A tug's polished front shell slides off forward for service, but the steering column passes up through its deck. Design the piece of deck that stays behind.

Datum: steering axis, y rearward, deck surface level.

- A Ø90 hub turns in the middle. A Ø240 plate turns 3.5 mm above the deck, and nothing may stand up under it.
- A foam ring, Ø102 to Ø130, lies on your piece and seals against that plate.
- Support posts Ø14, tops 2 mm below the surface: M5 threads at (±68, 115), plain rests at (±48, −58).
- The shell's rear hatch starts at y 177.
- A cowl's front edge is held down by an M4 screw at (0, 161).

It is wiped daily and must match the 2 mm polished 304 shell. 60 a year.

The shell needs a slot from the steering back to its hatch; this piece fills it. The outline is therefore a half circle of 85 mm radius round the steering axis, with straight sides running back to y 177. Nothing on it widens forward, so the shell slides off past it.

- 2 mm 304, laser-cut and polished, matches the shell's sheet and lies flush on the posts.
- The Ø100 hole clears the hub by 5 mm all round. The foam ring lies wholly on this piece, so removing the shell doesn't disturb the seal.
- Only two screws hold it, at (±68, 115). That is 134 mm from the axis, outside the turning plate's 120 mm radius. Under the plate the sheet merely rests on the two front posts, with no screw heads.
- A 5.4 mm hole at (0, 161) takes a press-in M4 nut for the cowl, since 2 mm sheet is too thin for a good thread. It must be the hardened stainless kind; a common one doesn't bite into 304.

CAD program (CadQuery, mm):

```python
"""Deck insert. The steering axis stands at y = 215, and the deck's surface is z = 0."""

import cadquery as cq

CLEAR = {3: 3.4, 4: 4.5, 5: 5.5, 6: 6.6, 8: 9, 10: 11, 12: 13}  # ISO 273 clearance holes
CLINCH_HOLE = 5.4
SKIN = 2  # polished sheet
INSERT_R = 85
INSERT_SCREWS = [(-68, 330), (68, 330)]
DECK_HOLE = 100  # round the steering hub
COWL_FOOT = 368
COWL_SCREWS = [(x, COWL_FOOT + 8) for x in (-230, 0, 230)]
HATCH_FRONT = 392
STEER_Y = 215

result = (
    cq.Workplane("XY")
    .moveTo(INSERT_R, STEER_Y)
    .lineTo(INSERT_R, HATCH_FRONT)
    .lineTo(-INSERT_R, HATCH_FRONT)
    .lineTo(-INSERT_R, STEER_Y)
    .threePointArc((0, STEER_Y - INSERT_R), (INSERT_R, STEER_Y))
    .close()
    .pushPoints([(0, STEER_Y)])
    .circle(DECK_HOLE / 2)
    .pushPoints(INSERT_SCREWS)
    .circle(CLEAR[5] / 2)
    .pushPoints([COWL_SCREWS[1]])
    .circle(CLINCH_HOLE / 2)
    .extrude(-SKIN)
)
```
